Battery terminals at up to 221 V to earth lie close beneath an earthed steel lid. Line the lid's inside so that a loose lead or terminal cannot touch bare metal.

Positions are from the centre of the lid, y toward its rear. The flat inner face is 89 mm wide between bends and 573 mm long between end tabs. From the bends the lid's sides, bare inside, run 10 mm down to the batteries' tops and on past them. A plastic catch is fixed to it and moves downward: 20 mm wide, centred at x 13 mm, from y −42.8 to 83.2 mm, with corners of 3 mm radius. The lining must leave it free. Above it the lid is open, 21 mm wide, from y −43.8 to 55.2 mm. Two M3 screws fix it from beneath at y 63.2 and 75.2 mm; their steel heads are bare and earthed through the lid.

A foam strip 12 mm wide will be stuck to the lining at x −17.5 mm, along 560 mm. Up to 40 °C, flame-retardant. 16,000 a year.

Self-adhesive polycarbonate film, V0 and 0.5 mm thick, insulates the lid and takes little height. The sheet is 88 × 567 mm, so it stays off the bends and 3 mm clear of each end tab. Its corners have a 2 mm radius.

One round-ended slot, 140 × 23 mm, frees the catch. It leaves 1.5 mm along each side. At each end it runs 7 mm past the catch; there the slot is still 21 mm wide, so its round end clears the catch's corners. The foam strip keeps unbroken film beneath it, as the slot begins 13 mm away.

The film alone would not keep a loose lead off all bare metal: the slot bares up to 7 mm of lid past the catch, the edges of the lid's opening and both screw heads, and the film leaves bare a narrow margin all round and the lid's sides above the batteries. Polyimide tape, 0.06 mm thick, covers all of these.

Two tapings come before the film. Tape 25 mm wide runs along both long bends, 8 mm of it under the film and the rest down the lid's sides, about 5 mm past the batteries' tops, with tape 15 mm wide under each end of the film, flush with the lid's edge. Tape 15 mm wide is folded over the opening's front and long edges, 8 mm of it on the inner face, where it reaches at least 2 mm under the film. Along the long edges this inner part runs on 10 mm behind the opening. The catch keeps over 0.4 mm on each side in the opening. The lid's designer is asked to have the opening deburred, as a burr would cut the tape.

Once the catch is screwed on, a patch 45 mm wide and 50 mm long, centred on it and laid from y 55 mm rearward, covers its fixed end, both heads and the slot's rear end. It overlaps the tape beside the catch and stays 2 mm off the foam strip.

A steel-rule die cuts outline and slot together. It suits thin film and costs little to make.

The model, in CadQuery:

```python
"""Lid liner, seen from above as fitted: x to the right, y to the rear. Its upper face carries the adhesive."""

import cadquery as cq

BLOCK_L = 70
BLOCKS = 8
TRAY_W = 93
LINER_T = 0.5
END_RIM = 12
FOAM_GAP = 5.5
PACK_L = BLOCKS * BLOCK_L + 2 * FOAM_GAP  # between the end plates
CATCH_X = 13
CATCH_W = 20
CATCH_PAD = 38
CATCH_ARM = 60
CATCH_ROOT = 28
PULL = 280  # the catch holds a module while its centre is still on the floor
END_PLAY = 0.8
PACK_Y = END_PLAY + END_RIM + PACK_L / 2  # middle of a row of blocks
SEAT_Y = 13.5
CATCH_Y = SEAT_Y + PULL - PACK_Y
ROOT_END = CATCH_ARM + CATCH_ROOT


def make_liner():
    return (
        cq.Workplane("XY")
        .rect(TRAY_W - 5, PACK_L - 4)
        .extrude(LINER_T)
        .edges("|Z")
        .fillet(2)
    )


# Polyimide tape covers the lid that this slot bares
catch_slot = (
    cq.Workplane("XY")
    .center(CATCH_X, CATCH_Y + (ROOT_END - CATCH_PAD) / 2)
    .slot2D(CATCH_PAD + ROOT_END + 14, CATCH_W + 3, 90)
    .extrude(LINER_T)
)

result = make_liner().cut(catch_slot)
```
